Design the plate that carries the lift gearing of a 2 tonne AGV. Datum: its centre and underside.

- **Frame below:** steel webs with outer faces at x ±160, y ±215; M12 posts at (±135, ±190). Bays in the webs' top edges clear the hubs, their screws and the passing drive: 64 wide and 55 deep at y 0 in each side web, 150 wide and 50 deep in the middle of the front web.
- **Four nut hubs,** on the axes at radius 155: a 51108 thrust bearing (60 outside) above, a 6908 (62 by 12) flush below. Each hub brings 15 kN down or 4 kN up.
- **Centre stub:** 104 pilot, four M5 on 134.
- **Guide bushes:** 35 mm at (±95, ±165), three M5 on 45 each.
- **Reducer below (91.9, 91.9):** pilot 50, four M6 on a 64 square.
- **Trays:** M5 at (±180, ±90).
- **Guard posts:** M5 at radius 130, at 135°, 225° and 315°.
- **Passing drive:** 84 wide, moves vertically past the front edge, near face at y 210.

Gears must run true. Greasy, indoors; 120 a year.

Everything that must mesh sits on this one plate, so its flatness and hole positions set the gearing. I take 25 mm S355, plasma-cut, mill both faces flat to 20 mm, grind 0.2 off each face and mill the seats. Rolled 20 mm plate would not do: it can come several tenths thin and bowed, and 0.2 a face would not clean that up. The finish is blackening, because paint would spoil the seats.

Each station has three diameters:
- 60.5 by 2 deep above, for the thrust bearing;
- 62.02 by 12.2 deep below, for the radial bearing;
- a 48 eye between them for the hub.

This leaves a 5.4 mm ledge. The thrust bearing presses on it from above, and the radial bearing holds the hub down from below. With 15 kN on a ball circle 6 mm inside the lower bore, the ledge bends to 15,000 × 6 / (π × 62) / 4.9 = 95 MPa.

The outline, 396 by 430, covers the webs, so they carry the plate as well as the posts do. A notch 100 wide brings the front edge back to y 205, 5 mm clear of the passing drive.

CAD program (FreeCAD, mm):

```python
"""Gear plate."""

import math

import FreeCAD as App
import Part
from FreeCAD import Vector

CLEAR = {3: 3.4, 4: 4.5, 5: 5.5, 6: 6.6, 8: 9, 10: 11, 12: 13.5}
LEAD_IN = 0.5
SLIP = 0.02
WEB_T = 10
SIDE_WEB_X = 150
CROSS_WEB_Y = 205
POST_W = 30
LIFT_BOX = (84, 114, 70, 82, 64, 6, 50)
STATION_R = 155
PLATE_STOCK = 20  # milled flat, before grinding
GRINDING = 0.2
GEAR_PLATE_X, GEAR_PLATE_EYE, GEAR_PLATE_NOTCH, STATION_EYE = 198, 104, 100, 48  # a station's eye is the housing shoulder of a 51108
LIFT_MODULE = 2.5
CENTRE_TEETH = 84
PINION_TEETH = 20
RADIAL = (40, 62, 12)
THRUST = (40, 60, 13)
BEARING_FLOAT = 0.2
THRUST_SEAT = 2
STUB_PCD = 134
GUIDE_X = 95
GUIDE_Y = 165
GUIDE_BUSH_D = 35
GUIDE_PCD = 45
TRAY_HOLE_X = 180
TRAY_HOLE_Y = 90
PLATE_T = PLATE_STOCK - 2 * GRINDING
POST_X, POST_Y = SIDE_WEB_X - POST_W / 2, CROSS_WEB_Y - POST_W / 2
LIFT_CENTRES = LIFT_MODULE * (CENTRE_TEETH + PINION_TEETH) / 2


def polar(r, angle):
    return (r * math.cos(math.radians(angle)), r * math.sin(math.radians(angle)))


def circle_of(d, count, start=0):
    return [polar(d / 2, start + 360 * k / count) for k in range(count)]


def corners(x, y):
    return [(-x, -y), (x, -y), (-x, y), (x, y)]


def grid(size, centre=(0, 0)):
    return [(centre[0] + x, centre[1] + y) for x, y in corners(size[0] / 2, size[1] / 2)]


STATIONS = circle_of(2 * STATION_R, 4, -90)
GUIDES = corners(GUIDE_X, GUIDE_Y)
POSTS = corners(POST_X, POST_Y)
LIFT_PINION = polar(LIFT_CENTRES, 45)
GUARD_POSTS = circle_of(2 * LIFT_CENTRES, 4, 45)[1:]
TRAY_HOLES = [(sx * TRAY_HOLE_X, y) for sx in (-1, 1) for y in (-TRAY_HOLE_Y, TRAY_HOLE_Y)]
GUIDE_SCREWS = [(x + u, y + v) for x, y in GUIDES for u, v in circle_of(GUIDE_PCD, 3, 60 if x > 0 else 0)]


def rounded(points, radius):
    """A polygon with all its corners rounded."""
    points = [Vector(x, y, 0) for x, y in points]
    arcs = []
    for k, p in enumerate(points):
        u = (points[k - 1] - p).normalize()
        v = (points[(k + 1) % len(points)] - p).normalize()
        half = u.getAngle(v) / 2
        setback = radius / math.tan(half)
        middle = p + (u + v).normalize() * (radius / math.sin(half) - radius)
        arcs.append((p + u * setback, middle, p + v * setback))
    edges = []
    for k, arc in enumerate(arcs):
        edges.append(Part.LineSegment(arcs[k - 1][2], arc[0]).toShape())
        edges.append(Part.Arc(*arc).toShape())
    return Part.Face(Part.Wire(edges))


def gear_plate_outline():
    """It bears on all four webs; the notch lets the slewing reducer down."""
    x, y, clip, notch = GEAR_PLATE_X, CROSS_WEB_Y + WEB_T, SIDE_WEB_X + WEB_T + 5, GEAR_PLATE_NOTCH / 2
    half = [(clip, -y), (x, -110), (x, 110), (clip, y), (notch + WEB_T, y), (notch, CROSS_WEB_Y)]
    return rounded(half + [(-u, v) for u, v in half[::-1]], 10)


GEAR_PLATE_BELOW = [([(0, 0)], GEAR_PLATE_EYE, PLATE_T), (STATIONS, RADIAL[1] + SLIP, RADIAL[2] + BEARING_FLOAT), (GUIDES, GUIDE_BUSH_D, PLATE_T), ([LIFT_PINION], LIFT_BOX[6], PLATE_T)]
GEAR_PLATE_ABOVE = [(STATIONS, THRUST[1] + 0.5, THRUST_SEAT)]
GEAR_PLATE_HOLES = [(POSTS, CLEAR[12]), (grid((LIFT_BOX[4],) * 2, LIFT_PINION), CLEAR[6])]
GEAR_PLATE_TAPS = circle_of(STUB_PCD, 4) + GUIDE_SCREWS + TRAY_HOLES + GUARD_POSTS


def bored(d, depth):
    """A seat from z = 0 upward, with its lead-in."""
    lead_in = Part.makeCone(d / 2 + LEAD_IN, d / 2, LEAD_IN)
    return lead_in.fuse(Part.makeCylinder(d / 2, depth - LEAD_IN, Vector(0, 0, LEAD_IN)))


plate = gear_plate_outline().extrude(Vector(0, 0, PLATE_T))
for points, d in GEAR_PLATE_HOLES + [(STATIONS, STATION_EYE), (GEAR_PLATE_TAPS, 5)]:
    plate = plate.cut([Part.makeCylinder(d / 2, PLATE_T, Vector(x, y, 0)) for x, y in points])
for points, d, depth in GEAR_PLATE_BELOW:
    seat = bored(d, depth)
    plate = plate.cut([seat.translated(Vector(x, y, 0)) for x, y in points])
for points, d, depth in GEAR_PLATE_ABOVE:
    plate = plate.cut([Part.makeCylinder(d / 2, depth, Vector(x, y, PLATE_T - depth)) for x, y in points])

result = plate
Part.show(result)
```
